Three shafts leave the rear face of a robot's wrist body side by side, and their bearings need holding in.

Seen from behind, with the middle shaft as the origin, the outer shafts are at ±42.5 mm. Each runs in bearings of 35 mm outside diameter. The middle one has a bearing of 26 mm. All outer rings end flush with the rear face. Their cages and seals begin inside 29 mm and 21.2 mm, and must stay free.

A gear wheel on one outer shaft, 62 mm across its tips, turns 8 mm behind the face. Hubs of 25 mm on both outer shafts pass forward to the bearings. The middle shaft carries a fixed pinion, 27 mm across its tips and 7.5 mm behind the face, whose 18 mm hub also passes forward to its bearing. The forearm's inside leaves about 140 × 68 mm.

An outer shaft pushes backward with up to 215 N at peak. Everything is in grease. We need 2,000 a year, at next to no cost.

One flat plate does the work of three rings. It is laser cut from 3 mm DC01 sheet, tumbled and oiled, with no machining.

The 8 mm gap to the gear wheel sets the thickness. Four M4 cap screws hold the plate, and their heads stand 4 mm high. With 3 mm of plate that makes 7 mm, so 1 mm stays free under the turning teeth.

The outer holes are 29.5 mm: clear of the cages and the 25 mm hubs, while covering 2.75 mm of each 35 mm ring all round. The middle hole is 22 mm and covers 2 mm of the 26 mm ring. It clears the 18 mm hub but not the 27 mm pinion, so the plate goes on the middle shaft before the bearing does.

The screws sit at ±21 and ±17 mm, between the bearings, close to where the rings push. The thrust of 215 N a shaft is small for them.

At 128 × 48 mm with 14 mm corners, the plate passes easily into the forearm.

The model, in CadQuery:

```python
"""Bearing retainer."""

import cadquery as cq

CLEAR = {3: 3.4, 4: 4.5, 5: 5.5, 6: 6.6, 8: 9, 10: 11, 16: 18}
SIDE_Y = 42.5  # the two side shafts
SIDE_AT = [(SIDE_Y, 0), (-SIDE_Y, 0)]
RETAINER_T = 3
RETAINER_SCREWS = [(-21, -17), (-21, 17), (21, -17), (21, 17)]

result = (
    cq.Workplane("XY")
    .box(128, 48, RETAINER_T, centered=(True, True, False))
    .edges("|Z")
    .fillet(14)
    .faces(">Z")
    .workplane(origin=(0, 0, RETAINER_T))
    .pushPoints(RETAINER_SCREWS)
    .hole(CLEAR[4])
    .faces(">Z")
    .workplane(origin=(0, 0, RETAINER_T))
    .pushPoints(SIDE_AT)
    .hole(29.5)
    .faces(">Z")
    .workplane(origin=(0, 0, RETAINER_T))
    .hole(22)
)
```
